- Job: a small shelf high in the frame of a pallet-lifting tower, to which the site can clamp a light fitting such as a lamp.
- It joins the inner face of the front top rail, an 80 x 80 mm steel tube with 3 mm walls and 6 mm outer corner radii.
- Datum: the rail's top, and the inner side of the corner post. The shelf's upper face lies 10 mm below the rail's top; its middle is 90 mm from the post.
- Load: 5 kg anywhere on it, without shock.
- The clamp needs at least 100 mm of reach from the rail and 70 mm of width.
- Dry, dusty hall. The frame is coated after all its pieces are on.
- 20 a year.

A clamp needs nothing but a flat edge, so this is a plain plate without holes, 80 x 110 mm, laser-cut from 8 mm S235 and welded to the rail. Any fitting can then sit where it suits.

With 5 kg at the outer end, the root sees 49 N x 110 mm = 5.4 N m. On the 70 mm that the rounded corners leave at the rail, 8 mm thick, that is about 7 MPa, so strength doesn't set the thickness. Eight millimetres gives a clamp something firm to hold and takes a fillet weld without much distortion.

Lying 10 mm below the rail's top, the plate meets the flat of the tube, just under its 6 mm corner radius. The weld therefore has a square joint on both sides. The corners are rounded to 5 mm, which is kinder to hands and holds the coating better than a sharp point.

The model, in build123d:

```python
"""Top bracket.

The origin is the middle of its underside, 18 mm below the rail's top, 90 mm from the post and 55 mm from the rail's face.
z points up, and y runs square to the rail.
"""

from build123d import *

RIGHT = (1, 0, 0)
REAR = (0, 1, 0)
UP = (0, 0, 1)
STANDING = (Align.CENTER, Align.CENTER, Align.MIN)
PITCH = {3: 0.5, 4: 0.7, 6: 1, 8: 1.25, 10: 1.5, 12: 1.75, 14: 2, 16: 2, 20: 2.5, 25: 1.5}  # M25 x 1.5 is the conduit thread of EN 60423
FLAT_T = 8
TOP_BRACKET_W = 80
TOP_BRACKET_L = 110


def at(x=0, y=0, z=0, up=UP, across=None):
    """A place whose z points along up and whose x points along across."""
    return Plane((x, y, z), across or (REAR if abs(up[0]) == 1 else RIGHT), up).location


def drill(bores):
    """Cuts holes in the piece that is being built."""
    for kind, d, start, along, depth in bores:
        with Locations(at(*start, along)):
            Cylinder(d / 2, depth, align=STANDING, mode=Mode.SUBTRACT)
            if kind == "blind":
                Cylinder((d - PITCH[d]) / 2, depth + 3 * PITCH[d], align=STANDING, mode=Mode.SUBTRACT)


width = TOP_BRACKET_W
length = TOP_BRACKET_L
thickness = FLAT_T
corner = 5
holes = ()
bores = ()
centre = (0, 0)

with BuildPart() as part:
    with BuildSketch():
        with Locations(centre):
            RectangleRounded(width, length, corner)
        for d, x, y in holes:
            with Locations((x, y)):
                Circle(d / 2, mode=Mode.SUBTRACT)
    extrude(amount=thickness)
    drill(bores)

result = part.part
```
